Needed: the fixed end piece for a metal bellows that separates air from vacuum in a valve. Heights are measured down from its top face.

- The bellows hangs below. Its end cuff is 106.4 mm inside and 110 mm outside and starts at 5.5 mm. The bellows has four plies of 0.16 mm. The joint must be permanent and tight to 1e-9 mbar l/s.
- The plate drops into a recess in the valve body, 148 mm across and 3 mm deep, and must be centred by it and lie flush.
- An O-ring in the body, in a groove from 134 to 143.6 mm, seals on the plate's underside at 3 mm.
- A flat cover clamps it from above.
- A spring 79 mm outside passes through the middle.
- The bellows pulls with 0.17 kN and pushes with 0.38 kN, a million times.
- Mildly reactive gas at 1e-8 mbar outside the bellows, air inside, 80 °C. 1,500 a year.

Thin plies won't stand a heavy weld, so the shape starts at that joint. The plate ends in a lip only 1 mm thick and 110 mm across, level with the cuff's outside. Behind the lip, a groove 1.5 mm wide goes in to 104 mm diameter. It keeps the weld's heat from draining into the thick rim, so lip and cuff melt together. A step 106.2 mm across and 0.5 mm high centres the cuff.

The material is 316L, for the weld and the gas, and the part is turned because it is all rings. The rim is 147.8 mm across, which leaves 0.2 mm of play in the recess, and 3 mm thick so that it lies flush. Its underside is plain and flat from the lip's groove to the edge, so the O-ring has an unbroken face.

The 86 mm bore gives the spring 3.5 mm of room all round.

The part in CadQuery (millimetres):

```python
"""Bellows plate. Its rim centres it in the valve body's recess, and its flat underside closes the groove of the body's O-ring.
z = 0 is the lip's lower face, where the cuff starts, and z runs up: the top face is at z = 5.5."""

import cadquery as cq

EDGE = 0.5  # chamfer on machined edges
WELD_PLAY = 0.2  # on the diameter, between the step and the cuff
FLOOR_Z = 44
SEAT_H = 10
TOP_Z = 201
TOP_T = 11
SEAT_Z = FLOOR_Z + SEAT_H
PLATE_SEAT_D, PLATE_RIM_T = 148, 3
DISC_RIM_T = 6
LIP_T, LIP_GAP, LIP_DEPTH = 1, 1.5, 3  # thin weld lip for the bellows
CUFF_BORE, CUFF_PILOT_H = 106.4, 0.5  # a step on the lip centres the bellows' cuff
DISC_T = DISC_RIM_T + LIP_GAP + LIP_T
BELLOWS_D = 110
BELLOWS_L = 144
BELLOWS_BORE = 86
BELLOWS_Z = SEAT_Z + DISC_T
PLATE_Z, BONNET_Z = BELLOWS_Z + BELLOWS_L, TOP_Z + TOP_T
PLATE_H = BONNET_Z - PLATE_Z


root, face, rim, pilot = BELLOWS_D - 2 * LIP_DEPTH, PLATE_H - PLATE_RIM_T, PLATE_SEAT_D - 0.2, CUFF_BORE - WELD_PLAY
plate = (
    cq.Workplane("XZ")
    .polyline([
        (BELLOWS_BORE / 2, -CUFF_PILOT_H),
        (pilot / 2, -CUFF_PILOT_H),
        (pilot / 2, 0),
        (BELLOWS_D / 2, 0),
        (BELLOWS_D / 2, LIP_T),
        (root / 2, LIP_T),
        (root / 2, face),
        (rim / 2, face),
        (rim / 2, PLATE_H),
        (BELLOWS_BORE / 2, PLATE_H),
    ])
    .close()
    .revolve(360, (0, 0, 0), (0, 1, 0))
    # both edges of the rim, then the top of the bore
    .edges(cq.selectors.RadiusNthSelector(-1))
    .chamfer(EDGE)
    .faces(">Z")
    .edges(cq.selectors.RadiusNthSelector(0))
    .chamfer(EDGE)
)

result = plate
```
